This tub slides into the rear of a robot vacuum and holds 200 ml of dust and 300 ml of water apart. Heights are from the bay's floor. The bay is 201.2 mm wide there and widens upward by 0.6 degrees a side; through its floor is an opening 197 mm wide. The front wall is 73 mm behind the body's axis, and the rear must follow the body's 163.5 mm radius. Seals meet the front wall round a dust inlet of 52 × 16 mm at 14 mm and an air outlet of 74 × 7 mm at 41 mm; a 6 mm air valve sits 82 mm to the right at 44 mm. A PC deck closes the top at 49 mm, and a PC plate with water channels closes the underside, 11.5 mm below the floor. A filter sits 33.5 mm up. A sprung mop catch needs a pocket under the tail. From 105.5 mm behind the axis the chassis's side walls step in to a radius of 160.4 mm, and the tub's wings cover them. A dust flap hangs inside the inlet by two studs in 2.4 mm holes, 18 mm to each side of the middle at 29 mm. A 6 mm outlet valve in the tank's floor, 76 mm to the right and 79.5 mm behind the axis, feeds the plate. Suction reaches 4 kPa, the tank 3 kPa. The user should see the water. 60,000 a year.

The user must see the water, and deck and plate are PC, so the tub is tinted PC and can be welded to both.

The tank wraps round a dust chamber in the middle of the front wall. Dust and air then go straight in and out, and the water uses the space left at the sides and rear. The chamber steps in by about 1 mm at the filter's height and so forms its seat.

With 3 kPa in the tank and 4 kPa of suction, 7 kPa press on the wall between them. Its widest panel, across the rear, is 58 mm wide and at least about 1.6 mm thick: 0.5 × 0.007 × (58 / 1.6)² = 4.6 MPa. PC yields at about 60 MPa.

The sides lean with the bay and keep 0.6 mm of play. The tank's lower part reaches down through the bay's opening, which adds water volume. The dust chamber's floor, and the tank's lowest floor along its outer walls, are rounded by 1 mm for rinsing; the tank's other floor edges are sharp, and so is the dust chamber's where the catch's pocket juts into its rear. One slide in the mould forms all ports in the front wall. A pocket under the tail has saddles for the mop catch and a post for its spring.

The model, in CadQuery:

```python
"""Bin.

z runs downward from the turret's top, and the bay's floor is at z = 78; y runs rearward from the body's axis, and +x is the robot's right.
"""

import math
import cadquery as cq

DRAFT = 0.6
LEAN = math.tan(math.radians(DRAFT))
SIDES = (1, -1)
BODY_R = 163.5
BELLY = 90
PC_PILOT = 1.9  # for 2.2 screws in polycarbonate, which cracks round a tighter hole
THROAT = (52, 16)
THROAT_Z = 64
VENT, VENT_Z = (74, 7), 37  # the bin's air outlet
PORT_X = 82
PORT_Z = 34
BAY_Z = 78
WING_Y = 105.5
WING_R = 160.4
BIN_X = 100.5
BIN_Y = 73
BIN_Z = 22.5
DECK_Z = (27, 29)
BIN_FLOOR = (87.5, 89.5)
BIN_COVE = 1
BIN_FOOT = [(97.8, 60), (97.8, 105), (62, 127), (39.5, 127), (39.5, 170)]
SKIRT_X, SKIRT_Z, BIN_LUG = 83, 81.5, (56, 144)
DUST = [(70, 75.5), (70, 88), (42, 124), (29, 132)]
FILTER_Z = 44.5
FLAP_STUDS = (-18, 18)
FLAP_STUD_Z = 49
PLATE_SCREWS = [(s * x, y) for x, y in ((89.5, 78.5), (73.5, 110), (30, 152)) for s in SIDES]
VALVE, VALVE_Z, VALVE_FLANGE = (76, 79.5), 83.5, (7.6, 0.8)  # each flange lies upstream
CATCH_POCKET = (22.6, 127, 156, 81.5)
CATCH = (19.6, 139, 155)
CATCH_Z = (86.8, 91.8)
CATCH_PIVOT, CATCH_PIN, CATCH_SWING, CATCH_SPRING_Y, CATCH_PEG = (152, 88.1), 2.4, 6.5, 137, (3.4, 1.4)


def polar(r, angle):
    return r * math.cos(math.radians(angle)), r * math.sin(math.radians(angle))


def symmetric(half):
    return [*half, *[(-x, y) for x, y in half[::-1]]]


def peg(x, y, d, z0, z1, lean=LEAN):
    """A round feature, d across at z0, that narrows toward z1."""
    base, high = cq.Plane((x, y, z0), (0.6, 0.8, 0), (0, 0, z1 - z0)), abs(z1 - z0)
    cone = cq.Solid.makeCone(d / 2, d / 2 - lean * high, high)
    return cq.Workplane(obj=cone.moved(cq.Location(base)))


def outline(points, z, r=0, grow=0):
    """A polygon, counter-clockwise, with corners of radius r, grown all round."""
    points, corners = [cq.Vector(x, y, z) for x, y in points], []
    for before, here, after in zip(points[-1:] + points[:-1], points, points[1:] + points[:1]):
        a, b = (here - before).normalized(), (after - here).normalized()
        out_a, out_b = cq.Vector(a.y, -a.x, 0), cq.Vector(b.y, -b.x, 0)
        mitre = (out_a + out_b) * (1 / (1 + out_a.dot(out_b)))
        if r:
            turn = math.copysign(1, a.cross(b).z)
            centre, radius = here - mitre * (r * turn), r * turn + grow
            corners.append([centre + way * radius for way in (out_a, mitre.normalized(), out_b)])
        else:
            corners.append(here + mitre * grow)
    if not r:
        return cq.Wire.makePolygon(corners, close=True)
    edges = []
    for corner, following in zip(corners, corners[1:] + corners[:1]):
        edges.append(cq.Edge.makeThreePointArc(*corner))
        edges.append(cq.Edge.makeLine(corner[-1], following[0]))
    return cq.Wire.assembleEdges(edges)


def prism(points, z0, z1, r=0, grow=0, lean=LEAN):
    """The solid over an outline, which narrows from z0 toward z1."""
    sections = [outline(points, z0, r, grow), outline(points, z1, r, grow - lean * abs(z1 - z0))]
    return cq.Workplane(obj=cq.Solid.makeLoft(sections, True))


def slab(x0, x1, y0, y1, z0, z1, r=0, grow=0, lean=LEAN):
    return prism([(x0, y0), (x1, y0), (x1, y1), (x0, y1)], z0, z1, r, grow, lean)


def oval(a, ra, b, rb, x0, x1):
    """Two circles and the tangents between them, drawn in y and z."""
    way = math.degrees(math.atan2(b[1] - a[1], b[0] - a[0]))
    side = math.degrees(math.acos((ra - rb) / math.dist(a, b)))

    def on(centre, r, angle):
        u, v = polar(r, way + angle)
        return centre[0] + u, centre[1] + v

    return (
        cq.Workplane("YZ", origin=(x0, 0, 0))
        .moveTo(*on(a, ra, side))
        .threePointArc(on(a, ra, 180), on(a, ra, -side))
        .lineTo(*on(b, rb, -side))
        .threePointArc(on(b, rb, 0), on(b, rb, side))
        .close()
        .extrude(x1 - x0)
    )


def coved(room, r):
    """A room whose walls run into its floor with that radius."""
    return room.edges(">Z").fillet(r)


def swung(point, centre, angle):
    """A point (y, z) turned about an axis along x."""
    y, z = point[0] - centre[0], point[1] - centre[1]
    cos, sin = polar(1, angle)
    return centre[0] + y * cos - z * sin, centre[1] + y * sin + z * cos


def window(size, z, r, y0, y1):
    """A rounded opening through the front wall."""
    return cq.Workplane("XZ", origin=(0, y0, z)).rect(*size).extrude(y0 - y1).edges("|Y").fillet(r)


def front_bore(places, d, y0, y1):
    return cq.Workplane("XZ", origin=(0, y0, 0)).pushPoints(places).circle(d / 2).extrude(y0 - y1)


def dust(z0, z1, grow=0, lean=LEAN):
    return prism(symmetric(DUST), z0, z1, 0, grow, lean)


def bin_body(inset):
    """The bin's outside, or inset by its wall the inside."""
    z0, z1 = DECK_Z[1], BIN_FLOOR[1] - inset
    envelope = slab(-BIN_X, BIN_X, BIN_Y, 200, z0, z1, grow=-inset).intersect(
        peg(0, 0, 2 * (BODY_R - 1.35 * inset), z0, z1)
    )
    upper = cq.Workplane(origin=(0, 130, 0)).rect(240, 140).extrude(BAY_Z - inset)
    return envelope.intersect(upper.union(prism(symmetric(BIN_FOOT), 70, BELLY + 1, 0, 0.1 - inset)))


CATCH_STOP_Z = swung((CATCH_SPRING_Y - CATCH_PEG[0] / 2, CATCH_Z[0] - CATCH_PEG[1]), CATCH_PIVOT, CATCH_SWING)[1]

deck = DECK_Z[1]
x, y0, y1, roof = CATCH_POCKET

wing = (
    peg(0, 0, 2 * BODY_R, deck, SKIRT_Z)
    .cut(peg(0, 0, 2 * (WING_R + 0.3), deck, SKIRT_Z, -LEAN))
    .intersect(slab(SKIRT_X - 0.6, 170, WING_Y + 0.6, 170, deck, SKIRT_Z))
)
rim = (
    peg(0, 0, 2 * BODY_R, deck, BIN_Z)
    .cut(peg(0, 0, 2 * (BODY_R - 1.5), deck, BIN_Z, -LEAN))
    .intersect(slab(-170, 170, WING_Y + 0.6, 170, deck, BIN_Z))
)
lug = slab(BIN_LUG[0] - 2, BIN_LUG[0] + 2, BIN_LUG[1] - 5, BIN_LUG[1] + 5, BAY_Z - 1, BAY_Z + 3, 1, lean=0.1)
tub = bin_body(0).union(wing).union(wing.mirror("YZ")).union(rim).union(lug).union(lug.mirror("YZ"))

# the tank lies round the dust chamber
pocket = slab(-x, x, y0, y1, BELLY, roof - 1.8, 3, 1.8)
tank = (
    coved(bin_body(2), BIN_COVE)
    .cut(dust(deck, BELLY, 1.6, -LEAN))
    .cut(pocket)
    .cut(peg(*VALVE, 9.4, BELLY, VALVE_Z))
)
for u, v in PLATE_SCREWS:
    tank = tank.cut(peg(u, v, 5.4 if v > 80 else 8, BELLY, 81.5))
chamber = coved(dust(FILTER_Z, BIN_FLOOR[0], -1.1), BIN_COVE).cut(pocket)
tub = tub.cut(tank).cut(dust(deck, FILTER_Z)).cut(chamber)

# the mop catch's pocket, with a saddle for each trunnion and a post for the spring
(pivot_y, pivot_z), r = CATCH_PIVOT, CATCH_PIN / 2 + 0.15
cheek = slab(CATCH[0] + 0.4, x + 1, pivot_y - 3.2, y1 + 1, BELLY, roof - 1, lean=-LEAN)
catch_room = (
    slab(-x, x, y0, y1, BIN_FLOOR[1], roof, 3)
    .cut(cheek)
    .cut(cheek.mirror("YZ"))
    .cut(peg(0, CATCH_SPRING_Y, CATCH_PEG[0] + 0.2, CATCH_STOP_Z, roof - 1, -LEAN))
)
tub = tub.cut(catch_room).cut(oval((pivot_y, pivot_z), r, (pivot_y, BELLY + 1), r + 0.1, -x, x))

tub = (
    tub.cut(window(THROAT, THROAT_Z, 3, 70, 79))
    .cut(window(VENT, VENT_Z, 2, 70, 77))
    .cut(front_bore([(PORT_X, PORT_Z)], 6, 70, 77))
    .cut(front_bore([(PORT_X, PORT_Z)], VALVE_FLANGE[0] + 0.1, 70, BIN_Y + VALVE_FLANGE[1]))
    .cut(front_bore([(u, FLAP_STUD_Z) for u in FLAP_STUDS], 2.4, 70, 79))
    .cut(peg(*VALVE, 6.1, BIN_FLOOR[1], VALVE_Z))
)
for u, v in PLATE_SCREWS:
    tub = tub.cut(peg(u, v, PC_PILOT, BIN_FLOOR[1], 83))

result = tub
```
